A position sensor in a small servo has to follow the output shaft through ±90 degrees without any play. Its own shaft is 2.4 mm across and ends in a flat tab 1.2 mm thick, which reaches 2.1 mm into this part from the open face, while the steel output shaft surrounds the part and narrows to 6.5 mm across there, of which about 1 mm all round must stay steel. The sensor drags with 2 N mm, the tab is pushed in blind during assembly with no more than about 30 N, and 50,000 are needed a year.

Play here becomes a position error, yet a steel slot cut tight on the tab would jam. A small plastic insert solves both, so I injection mould it in acetal, which gives a little and keeps its grip.

Outside it is 4.2 x 3.0 mm with 1 mm corners. The flats stop it turning in the shaft, and the corners reach 2.2 mm from the axis, which leaves 1 mm of steel. Its 2.5 mm height covers the tab's 2.1 mm.

The slot is 1.3 mm wide, so the tab enters freely. Four small ribs then narrow it to 1.12 mm and are crushed by 0.04 mm each. They take up all play, while only their narrow tips resist the push. They stand in pairs 1.4 mm apart, to give the grip some leverage against turning. The mouth is flared to lead the tab in, and the far end is chamfered for pressing into the shaft.

The model, in build123d:

```python
"""Sensor coupler. A plastic insert, pressed into the output gear. Its slot takes the sensor's tab between crush ribs."""

from build123d import *

seat_lead_in = 0.3
lead_in = 0.15
pot_shaft_d = 2.4
pot_tab_t = 1.2
crush = 0.04
coupler_l = 4.2
coupler_w = 3.0
coupler_h = 2.5
coupler_r = 1.0
slot_play, slot_rib_r, slot_rib_pitch = 0.1, 0.25, 1.4  # four crush ribs in the coupler's slot grip the sensor's tab

slot_l, slot_w = pot_shaft_d + slot_play, pot_tab_t + slot_play
with BuildPart() as coupler:
    with BuildSketch():
        RectangleRounded(coupler_l, coupler_w, coupler_r)
    extrude(amount=coupler_h)
    chamfer(coupler.edges().group_by(Axis.Z)[-1], lead_in)

    # Slot, with a flared mouth
    with BuildSketch():
        Circle(slot_l / 2)
        Rectangle(slot_l + 1, slot_w, mode=Mode.INTERSECT)
        with GridLocations(slot_rib_pitch, pot_tab_t + 2 * (slot_rib_r - crush), 2, 2):
            Circle(slot_rib_r, mode=Mode.SUBTRACT)
    extrude(amount=coupler_h, mode=Mode.SUBTRACT)
    with BuildSketch():
        Circle(slot_l / 2 + lead_in)
        Rectangle(slot_l + 1, slot_w + 2 * lead_in, mode=Mode.INTERSECT)
    extrude(amount=seat_lead_in, taper=45, mode=Mode.SUBTRACT)

result = coupler.part
```
